- Holds one small guide wheel behind a floor scrubber's squeegee. The wheel carries the squeegee once its rubber has bent far enough.
- Datum: the wheel's axis.
- Wheel: 32 mm across, 11.6 mm wide, on a shoulder screw 8 × 12 mm with an M6 thread 11 mm long. The wheel is on the outboard side.
- Above: the underside of a stainless plate, 17 mm over the axis. Its tab is 22 mm wide and ends 13 mm behind the axis.
- Ahead: the blade's clamp, 20 mm from the axis.
- Load: 70 N up at the wheel, 210 N at a threshold.
- Runs in dirty water. 800 a year.

This is a short hanger between a plate and a screw, so a laser-cut slip of 304 welded under the plate is enough. It has the plate's own grade, so the weld needs no paint.

The thickness comes from the thread. 8 mm gives M6 more than one diameter of engagement, and the screw's shoulder has a flat face to pull against. Strength follows easily: 210 N acts 10 mm from the lug's middle, so 2,100/(12 × 8²/6) = 16 MPa beside the screw's hole.

It is 18 mm wide and ends 9 mm below the axis, with 8 mm corner radii. That keeps its lower end inside the wheel's outline: 7 mm off the floor when the wheel rolls, and 11 mm behind the blade's clamp. Its top edge is straight for the weld, which runs along the inboard face and the two ends only. The wheel turns 1 mm under the plate and 0.2 mm beside the lug, so a 3 mm bead on the outboard face would rub on it.

The hole is tapped after welding, so heat does not spoil the thread.

CAD program (CadQuery, mm):

```python
"""Wheel lug. Its origin is on a guide wheel's axis."""

import cadquery as cq

HEAVY_PLATE = 8
SQUEEGEE_TOP = 40
SQUEEGEE_SHEET = 4
RIB_Z = (16, SQUEEGEE_TOP - SQUEEGEE_SHEET)
BLADE_PRESS = 3  # the squeegee's rubber bends over by this much; then the guide wheels carry
GUIDE_WHEEL = (32, 11.6)
GUIDE_WHEEL_Z = GUIDE_WHEEL[0] / 2 + BLADE_PRESS

top = RIB_Z[1] - GUIDE_WHEEL_Z
result = (
    cq.Workplane("XY")
    .moveTo(0, (top - 9) / 2)
    .rect(18, top + 9)
    .extrude(HEAVY_PLATE)
    .edges("|Z and <Y")
    .fillet(8)
    .moveTo(0, 0)
    .circle(3)
    .cutThruAll()
)
```
